Job: stop books at the back of a bookcase shelf, locate the shelf in its side frames and brace the bookcase sideways, as it has no back. Dry rooms; 15,000 a year (five per bookcase).

Depths are from the wall, heights from the shelf's top.
- The rear posts' inner faces are 824 mm apart and flat from depth 10 mm to at least 24 mm. Each has a slot 40.4 mm high, 8.4 mm wide and 25 mm deep, with round ends, centred at depth 17.5 and height 30 mm. The slot's mouth has a 2.5 mm chamfer at 45 degrees.
- The rail enters both slots dry and must come out again. The customer fits it by hand.
- The shelf board is 15 mm thick, with its rear edge at depth 25 mm. A tongue level with its top, 7.7 mm thick and 6.5 mm long, is glued to the rail.
- Under a sideways push the rail's end presses on a post with 435 N. A bolt 27.5 mm below the shelf's top pulls against it, so the higher the contact, the better.

Height is what braces the bookcase, so the rail stands 60 mm above the shelf. Its end then meets the post about 85 mm above the bolt. Below, it runs down 15 mm to cover the board's edge. It is oak, 15 mm thick, filling the depth from 10 to 25 mm.

A moulder makes the section in long strips: a groove 8 mm high and 7 mm deep for the tongue, which leaves 8 mm behind it, and 1 mm bevels on the top edges.

After crosscutting, the tenons are routed at both ends, 8 x 40 mm with round ends like the slots and 24 mm long. That gives 0.4 mm of play and 1 mm at the slot's floor, so the shoulders seat first. Each root has an R2.5 fillet in place of a sharp corner, and the slot's chamfer makes room for it. The tips are chamfered 1.5 mm to find the slots by hand. Both ends are alike, and one rail fits every shelf.

The model, in FreeCAD:

```python
"""Back rail: X along it from its middle, Y toward the wall from its front face (at depth 25 mm), Z up from the shelf's top."""

import FreeCAD as App
import Part
from FreeCAD import Vector

WIDTH = 900
FRAME_T = 38
SPAN = WIDTH - 2 * FRAME_T
PANEL_T = 15
RAIL_T, RAIL_H = 15, 60
EASE = 1  # the edges that a hand meets are broken
GROOVE_W = 8
GROOVE_DEPTH = 7
TENON_T = 8
TENON_H = 40
TENON_L = 24
LEAD_IN, ROOT_R = 1.5, 2.5  # a tenon's chamfered end, and its filleted root, which the slot's chamfered mouth takes
RAIL_SECTION = [(EASE, RAIL_H), (0, RAIL_H - EASE), (0, 0), (GROOVE_DEPTH, 0), (GROOVE_DEPTH, -GROOVE_W), (0, -GROOVE_W),
                (0, -PANEL_T), (RAIL_T, -PANEL_T), (RAIL_T, RAIL_H - EASE), (RAIL_T - EASE, RAIL_H)]

x = -SPAN / 2 - TENON_L
y0, y1 = (RAIL_T - TENON_T) / 2, (RAIL_T + TENON_T) / 2
z0, z1 = (RAIL_H - TENON_H) / 2, (RAIL_H + TENON_H) / 2
r = TENON_T / 2
a, b = Vector(x, y0, z1 - r), Vector(x, y0, z0 + r)
c, d = Vector(x, y1, z0 + r), Vector(x, y1, z1 - r)
outline = Part.Wire([
    Part.LineSegment(a, b).toShape(),
    Part.Arc(b, Vector(x, RAIL_T / 2, z0), c).toShape(),
    Part.LineSegment(c, d).toShape(),
    Part.Arc(d, Vector(x, RAIL_T / 2, z1), a).toShape(),
])
tenons = Part.Face(outline).extrude(Vector(SPAN + 2 * TENON_L, 0, 0))

points = [Vector(-SPAN / 2, y, z) for y, z in RAIL_SECTION]
section = Part.Face(Part.makePolygon(points + points[:1]))
rail = section.extrude(Vector(SPAN, 0, 0)).fuse(tenons)

# the edges where the tenons meet the shoulders
root_box = App.BoundBox(-SPAN / 2 - 1, 1, 1, SPAN / 2 + 1, RAIL_T - 1, RAIL_H - 1)
roots = [e for e in rail.Edges if root_box.isInside(e.CenterOfMass)]
rail = rail.makeFillet(ROOT_R, roots)

ends = [e for e in rail.Edges if abs(e.CenterOfMass.x) > SPAN / 2 + TENON_L - 0.01]
rail = rail.makeChamfer(LEAD_IN, ends)

result = rail
Part.show(result)
```
